Each rear wheel of the robot car hangs on a short axle, driven by a swinging shaft. Distances are from the car's middle, outward.

- The drive shaft ends in a 6 mm ball centred at 86.5 mm, with a 2 mm cross pin 10 mm long. It swings up to 13° and slides a little lengthwise.
- Ball bearings, 5 × 11 × 4 mm, lie at 93 to 97 and 101 to 105 mm.
- A 12 mm hexagon with a 5.1 mm bore drives the wheel. It lies from 105.5 to 110.5 mm and takes a 2 mm cross pin at 106.7 mm.
- The wheel's bore is 5.3 mm to 113 mm, then 4.3 mm. An M4 lock nut, 5 mm high, bears on it at 117 mm.

Stall torque is 0.93 N m per wheel. When someone leans on the car, a wheel carries up to 80 N, centred at 103 mm. Dust gets in, and the joint gets little grease. Build 200 a year.

Joint and axle are one turned piece. The inner end is a cup, 11 mm outside and 6.3 mm inside, for the ball. A 2.2 mm slot across it takes the cross pin.

The pin slides in that slot under load: 0.93 N m at 4.1 mm mean radius is 113 N on each side. Soft steel would wear, so the cup is case-hardened. The slot ends in a drilled hole, because a sharp corner could crack in the quench.

I use free-cutting steel 11SMnPb30, blackened. A 7 mm shoulder meets only the bearing's inner ring. The 4.99 mm journal then runs through both bearings and the hexagon into the wheel's bore. The weakest section in torsion is at the hub's pin hole: 930 N mm over about 16 mm³ gives 58 MPa.

The wheel's load line meets the outer bearing, so it bends the axle little. The M4 end passes the nut by 1 mm.

The part in build123d (millimetres):

```python
"""Rear axle."""

from build123d import *

REAR_TRACK = 206
JOURNAL_D = 4.99
SHOULDER_D = 7
CROSS_PIN_D = 2
HEX_AT = 2.5
HEX_LENGTH = 5
REAR_NUT_AT = 14
R_BEARINGS_AT = (93, 101)
OUTER_BALL_X = 86.5
CUP_D = 11
CUP_BORE = 6.3
CUP_SLOT = 2.2
CUP_MOUTH, SLOT_END, CUP_FLOOR = 4, 1.4, 4  # from the ball's middle
HEX_PIN_X = 106.7
ADD = Mode.ADD
CUT = Mode.SUBTRACT
ACROSS = {"x": (Plane.YZ, 1), "y": (Plane.XZ, -1), "z": (Plane.XY, 1)}


def shape(points, radius=0):
    """A polygon, its corners rounded."""
    twice_area = sum(a[0] * b[1] - a[1] * b[0] for a, b in zip(points, [*points[1:], points[0]]))
    with BuildSketch() as sketch:
        Polygon(*(points if twice_area > 0 else points[::-1]), align=None)
        if radius:
            fillet(sketch.vertices(), radius)
    return sketch.sketch


def discs(points, d):
    with BuildSketch() as sketch:
        with Locations(*points):
            Circle(d / 2)
    return sketch.sketch


def path(points):
    """A closed outline of lines and arcs: (x, y, "via") is a point on an arc between its neighbours."""
    with BuildSketch() as sketch:
        with BuildLine():
            ring = [*points, points[0]]
            for k, (a, b) in enumerate(zip(ring, ring[1:])):
                if len(b) == 3:
                    ThreePointArc(a, b[:2], ring[k + 2])
                elif len(a) == 2:
                    Line(a, b)
        make_face()
    return sketch.sketch


def prism(axis, sketch, start, end, mode=ADD, frame=Location()):
    plane, way = ACROSS[axis]
    extrude(frame * plane.offset(way * start).location * sketch, end - start, dir=Plane(frame * plane.location).z_dir * way, mode=mode)


def holes(axis, points, d, start, end, frame=Location()):
    prism(axis, discs(points, d), start, end, CUT, frame)


def block(xs, ys, zs, mode=ADD, radius=0, frame=Location()):
    prism("z", shape([(xs[0], ys[0]), (xs[1], ys[0]), (xs[1], ys[1]), (xs[0], ys[1])], radius), *zs, mode, frame)


def spin(section, mode=ADD):
    """Revolves a section in (radius, Z) about Z."""
    revolve(Plane.XZ.location * section, Axis.Z, mode=mode)


def turned(outside, inside=None, mode=ADD):
    """A round body from its outside and its bore, each a list of (diameter, Z) from the low end up."""
    inside = inside or [(0, outside[0][1]), (0, outside[-1][1])]
    spin(path([(p[0] / 2, *p[1:]) for p in (*outside, *reversed(inside))]), mode)


def nut_end(shoulder, tip, journal=JOURNAL_D):
    """An axle's end: a relief, then M4."""
    return [(journal, shoulder - 0.3), (journal - 0.6, shoulder), (3, shoulder), (3, shoulder + 1.1), (4, shoulder + 1.1), (4, tip - 0.5), (3, tip)]


def cup_bore(ball, way):
    """The drilled bore of a cup that opens toward way, from its point to its mouth."""
    return [(d, ball + way * z) for d, z in ((0, -CUP_FLOOR - 1.2), (CUP_BORE, -CUP_FLOOR + 0.66), (CUP_BORE, CUP_MOUTH - 0.8), (CUP_BORE + 1.6, CUP_MOUTH))]


def cup_slot(ball, way):
    """It ends in a drilled hole, so that it doesn't crack in the quench."""
    block((-CUP_D, CUP_D), (-CUP_SLOT / 2, CUP_SLOT / 2), (ball - way * SLOT_END, ball + way * CUP_MOUTH), CUT)
    holes("x", [(0, ball - way * SLOT_END)], CUP_SLOT, -CUP_D, CUP_D)


def rear_axle_outline():
    mouth, bearing, wheel = OUTER_BALL_X - CUP_MOUTH, R_BEARINGS_AT[0], REAR_TRACK / 2
    tip = wheel + REAR_NUT_AT + 6
    outside = [(CUP_D - 0.6, mouth), (CUP_D, mouth + 0.3), (CUP_D, bearing - 1), (CUP_D - 1, bearing - 0.5), (SHOULDER_D, bearing - 0.5), (SHOULDER_D, bearing), (JOURNAL_D, bearing), *nut_end(wheel + HEX_AT + HEX_LENGTH + 2, tip)]
    return outside, [*reversed(cup_bore(OUTER_BALL_X, -1)), (0, tip)]


with BuildPart() as axle:
    turned(*rear_axle_outline())
    cup_slot(OUTER_BALL_X, -1)
    holes("x", [(0, HEX_PIN_X)], CROSS_PIN_D + 0.02, -5, 5)

result = axle.part
```
